We need 200,000 rotors a year for a flat laptop blower that turns clockwise, seen from above, at about 3,900 rpm. Heights are from the housing's underside. The housing's floor is at 1.6 mm, with a raised part at 1.9 mm, and its lid at 14 mm; the nearest side wall is 31.2 mm from the axis. Air comes in from above through a 43 x 53 mm oval and from below through openings between radii 13 and 21 mm. The rotor must hold a steel cup, 22 mm across, open below, from 4.2 to 12.3 mm. The cup's top is 0.6 mm thick and has a 6.4 mm centre hole and three 2 mm holes at radius 6.5 mm. It must also hold a 2 mm shaft, whose top end is at 12.6 mm and is knurled from 10.2 mm up. A ring magnet with an 18 mm bore is glued into the cup afterwards, from 4.2 to 10.5 mm. Inside it stand the shaft's bearing, 6.6 mm across and up to 9 mm, and round that the motor's coils, from radius 4.5 mm outwards and up to 10 mm. The motor's torque is about 1 mNm.

Moulding the rotor round cup and shaft holds all three on one axis without any fitting. Glass-filled PBT keeps the thin blades stiff.

The 13 blades are 1 mm thick, sweep backwards and reach 57 mm diameter. They run from 2.5 to 13.2 mm, which clears the lid by 0.8 mm and the floor's raised part by 0.6 mm. A 1 mm web out to radius 23 mm ties them together and separates the air from the two inlets. It is also where the mould parts, so the blades taper both ways from it. Near the hub the blades are cut back above and below, which gives the incoming air room to turn.

The hub is 24.4 mm across and covers the cup with a little over 1 mm of plastic. Plastic fills the cup's four holes and spreads into a collar below the centre one, so the cup can neither turn nor drop. A boss down to 9.8 mm grips the shaft's knurl.

The part in FreeCAD (millimetres):

```python
"""Impeller. Turns clockwise from above; moulded over shaft and yoke, and balanced with putty under the web once the magnet is in."""

import FreeCAD as App
import Part
from FreeCAD import Vector
from math import cos, degrees, radians, sin, tan

TOP = 14  # underside of the housing's lid
DRAFT = 1
VENT_R = (13, 21)
HUB_D, HUB_FOOT, HUB_TOP, HUB_EDGE = 24.4, 4.2, 13.4, 1.6
BLADES, BLADE_T, BLADE_FOOT, BLADE_TOP, BLADE_ROOT_TOP = 13, 1, 2.5, 13.2, 10
BLADE_ARC = [(11.6, 0), (21, 27), (28, 40)]  # radius, angle
BLADE_RAMP = (19, 24)  # where the blades rise to their full height
WEB_R, WEB_Z, WEB_T = 23, 6, 1  # the web between the two inlets
MARK_D, MARK_DEPTH, MARK_R, CAVITY_MARKS = 2.8, 0.3, 4.8, [(4, 7), (4, -7)]
HUB_BOSS_FOOT, HUB_BOSS_D = 9.8, 5
YOKE_D, YOKE_T, YOKE_TOP, YOKE_R, YOKE_HOLE = 22, 0.6, 12.3, 1.2, 6.4
PEGS, PEG_D, PEG_R, COLLAR_D, COLLAR_T = 3, 2, 6.5, 8, 0.6  # the hub's plastic runs through the yoke
SHAFT_D = 2
SHAFT_TOP = 12.6
NECK_D = 1.5
NECK_Z = (2.1, 3.2)
TUBE_FLOOR = 0.8
SHAFT_PLAY = 0.03
SHAFT_TIP_R = 0.65
NECK_CONE = (SHAFT_D - SHAFT_PLAY - NECK_D) / 2  # at 45 degrees; it spreads the washer in the neck when the rotor is pulled off
THRUST_T = 0.3

ORIGIN = Vector(0, 0, 0)
Z_AXIS = Vector(0, 0, 1)


def polar(r, angle):
    return r * cos(radians(angle)), r * sin(radians(angle))


def rounded(corners):
    """A face through corners (x, z) or (x, z, radius); the first one is sharp."""
    points = [Vector(c[0], 0, c[1]) for c in corners]
    points.append(points[0])
    edges = []
    last = points[0]
    for i in range(1, len(corners)):
        corner = points[i]
        if len(corners[i]) == 3:
            radius = corners[i][2]
            back = (points[i - 1] - corner).normalize()
            ahead = (points[i + 1] - corner).normalize()
            half = back.getAngle(ahead) / 2
            reach = radius / tan(half)
            middle = corner + (back + ahead).normalize() * (radius / sin(half) - radius)
            first, end = corner + back * reach, corner + ahead * reach
            edges.append(Part.LineSegment(last, first).toShape())
            edges.append(Part.Arc(first, middle, end).toShape())
            last = end
        else:
            edges.append(Part.LineSegment(last, corner).toShape())
            last = corner
    edges.append(Part.LineSegment(last, points[0]).toShape())
    return Part.Face(Part.Wire(edges))


def turned(corners):
    """The rounded face through corners (r, z), revolved about the Z axis."""
    return rounded(corners).revolve(ORIGIN, Z_AXIS, 360)


def make_shaft():
    """Its tip runs on a pad in the bearing, a slit washer in its neck stops it from coming out, and its top is knurled for the hub."""
    r, foot = (SHAFT_D - SHAFT_PLAY) / 2, TUBE_FLOOR + THRUST_T
    return turned([
        (0, foot),
        (r, foot, SHAFT_TIP_R),
        (r, NECK_Z[0]),
        (NECK_D / 2, NECK_Z[0] + NECK_CONE),
        (NECK_D / 2, NECK_Z[1]),
        (r, NECK_Z[1]),
        (r, SHAFT_TOP, 0.2),
        (0, SHAFT_TOP),
    ])


def cup(d, radius, top):
    """A solid cup shape with a rounded top edge, standing on the hub's foot."""
    return turned([(0, HUB_FOOT), (d / 2, HUB_FOOT), (d / 2, top, radius), (0, top)])


def make_blade():
    """One backward-swept blade, drafted both ways from the web, and cut back at both inlets."""
    inner, outer = BLADE_RAMP
    start, middle, end = [Vector(*polar(*p), 0) for p in BLADE_ARC]
    center = Part.Circle(start, middle, end).Center
    start_out = (start - center).normalize()
    end_out = (end - center).normalize()

    def section(point, out, corners):
        points = [point + out * x + Vector(0, 0, z) for x, z in corners]
        return Part.Face(Part.makePolygon(points + points[:1]))

    side = [
        (BLADE_T / 2 - abs(z - WEB_Z) * tan(radians(0.6)), z)
        for z in (BLADE_FOOT, WEB_Z, BLADE_TOP)
    ]
    other_side = [(-x, z) for x, z in reversed(side)]
    # the square inner end stays inside the hub's wall, the outer end is round
    vane = section(start, start_out, side + other_side).revolve(
        center, Z_AXIS, degrees(start_out.getAngle(end_out))
    )
    tip = section(end, end_out, [(0, BLADE_FOOT)] + side + [(0, BLADE_TOP)]).revolve(end, Z_AXIS, 180)

    inlets = []
    for corners in (
        [(0, BLADE_ROOT_TOP), (inner, BLADE_ROOT_TOP), (outer, TOP), (0, TOP)],
        [(0, HUB_FOOT + 0.3), (VENT_R[0] + 1, HUB_FOOT + 0.3), (VENT_R[1], 0), (0, 0)],
    ):
        inlet = section(Vector(0, -HUB_D, 0), Vector(1, 0, 0), corners).extrude(Vector(0, 2 * HUB_D, 0))
        inlets.append(inlet.rotated(ORIGIN, Z_AXIS, BLADE_ARC[1][1]))
    return vane.fuse(tip).removeSplitter().cut(inlets)


slope = tan(radians(DRAFT))
r = HUB_D / 2
part = turned([
    (0, HUB_FOOT),
    (r - 0.05, HUB_FOOT),
    (r, WEB_Z),
    (WEB_R, WEB_Z),
    (WEB_R, WEB_Z + WEB_T),
    (r, WEB_Z + WEB_T, 0.5),
    (r - (HUB_TOP - WEB_Z) * slope, HUB_TOP, HUB_EDGE),
    (0, HUB_TOP),
])
part = part.rotated(ORIGIN, Z_AXIS, 3.5)  # puts the seam of the round faces under the blades

blade = make_blade()
part = part.fuse([blade.rotated(ORIGIN, Z_AXIS, 360 / BLADES * i) for i in range(BLADES)]).removeSplitter()

part = part.cut(cup(YOKE_D, YOKE_R + YOKE_T, YOKE_TOP))

yoke_foot = YOKE_TOP - YOKE_T
plug = Part.makeCylinder(YOKE_HOLE / 2, YOKE_T, Vector(0, 0, yoke_foot))
pegs = [
    Part.makeCylinder(PEG_D / 2, YOKE_T, Vector(*polar(PEG_R, 360 / PEGS * i), yoke_foot))
    for i in range(PEGS)
]
collar = Part.makeCylinder(COLLAR_D / 2, COLLAR_T, Vector(0, 0, yoke_foot - COLLAR_T))
boss = Part.makeCone(
    HUB_BOSS_D / 2 - 0.05, HUB_BOSS_D / 2, YOKE_TOP - HUB_BOSS_FOOT, Vector(0, 0, HUB_BOSS_FOOT)
)
part = part.fuse([plug, collar, boss] + pegs).removeSplitter()

part = part.cut(make_shaft())

marks = [
    Part.makeCylinder(MARK_D / 2, MARK_DEPTH, Vector(x, y, HUB_TOP - MARK_DEPTH))
    for x, y in [polar(MARK_R, 90 * i) for i in range(4)] + CAVITY_MARKS
]
result = part.cut(marks).removeSplitter()
Part.show(result)
```
